- Carries one camera of a stereo pair low on a rover's mast, looking 20° down. One design should serve left and right.
- Stands on a flat bar, 36 mm wide in the viewing direction, over two 4.5 mm holes 20 mm apart in that direction.
- The camera weighs 190 g. Its body is 44 × 44 × 56 mm, longest along the line of sight, and its lens, up to 35 mm across, stands 39 mm out in front. Its only mounting face is parallel to the line of sight, with two M4 threads 20 mm apart along it, centred on the body.
- The line of sight should pass within 5 mm of the bar's bolt line, seen from above, to keep the pair's spacing.
- Body and lens must clear the bar and the bolt heads on it.
- Slow driving over rocks, in dust.
- Four a year.

With the camera laid on its side, its mounting face is upright and the 20° tilt is only a matter of where two holes go. A plain L of folded sheet then does the job: 3 mm 5052-H32, cut, bent to a 4 mm inside radius and tumbled.

The upright's inner face stands 20 mm from the bolt line. Half the camera's width is 22 mm, so the line of sight lies 2 mm off that line. The L is 36 mm wide, like the bar.

The camera's screws centre 52 mm above the bar. Tilted by 20°, the body's lowest corner is still about 22 mm up, well clear of the bolt heads, and the lens stays above the bar too.

Seen from the other side of the mast, the tilt is reversed. So the upright has two pairs of 4.5 mm holes, at +20° and -20°, which leave a little over 2 mm between neighbours. One drawing then serves both hands.

CAD program (build123d, mm):

```python
"""Camera cheek. Holds a camera of the lower pair; it has holes for the left and the right side."""

from math import copysign
from build123d import *

CLEAR = {3: 3.4, 4: 4.5, 5: 5.5, 6: 6.6, 8: 9}  # ISO 273 clearance holes
BAR = (36, 204, 8)
CAMERA_SCREWS = (-10, 10)
LOW_CAMERA_Z = 52
LOW_TILT = 20
CHEEK_Y = 23
CHEEK_T = 3


def along_x(xs, y=0):
    return [(x, y) for x in xs]


def level(z):
    return Pos(0, 0, z)


FRONT = Rot(90, 0, 0)
BACK = Rot(0, 0, 180) * Rot(90, 0, 0)
EAST = Rot(0, 0, 90) * FRONT
HANGING = (Align.CENTER, Align.CENTER, Align.MAX)


def drill(face, points, diameter, depth):
    """Holes into a face of the piece being built."""
    with Locations([face * Pos(*p) for p in points]):
        Cylinder(diameter / 2, depth, align=HANGING, mode=Mode.SUBTRACT)


def trace(path, thickness, left):
    """Edges of one face of a bent strip that starts along +x. A path lists flat lengths and bends (degrees to the left, inside radius)."""
    p, way, edges = Vector(0, left * thickness), Vector(1, 0), []
    for step in path:
        if isinstance(step, tuple):
            angle, radius = step
            centre = p + way.rotate(Axis.Z, copysign(90, angle)) * (radius + thickness * ((angle > 0) != left))
            edges.append(Edge.make_three_point_arc(p, *(centre + (p - centre).rotate(Axis.Z, a) for a in (angle / 2, angle))))
            way = way.rotate(Axis.Z, angle)
        else:
            edges.append(Edge.make_line(p, p + way * step))
        p = edges[-1] @ 1
    return edges


def strip(face, path, thickness, width):
    """A bent strip of sheet, its section drawn on a face."""
    right, left = trace(path, thickness, False), trace(path, thickness, True)
    ends = [Edge.make_line(right[0] @ 0, left[0] @ 0), Edge.make_line(right[-1] @ 1, left[-1] @ 1)]
    extrude(face * Face(Wire(right + left + ends)), width / 2, both=True)


with BuildPart() as piece:
    strip(Pos(0, -10) * EAST, [CHEEK_Y + 10 - CHEEK_T - 4, (90, 4), LOW_CAMERA_Z + 14 - CHEEK_T - 4], CHEEK_T, BAR[0])
    drill(level(CHEEK_T), along_x(CAMERA_SCREWS), CLEAR[4], CHEEK_T)
    for side in (-1, 1):
        drill(Pos(0, CHEEK_Y, LOW_CAMERA_Z) * BACK * Rot(0, 0, side * LOW_TILT), along_x(CAMERA_SCREWS), CLEAR[4], CHEEK_T)

result = piece.part
```
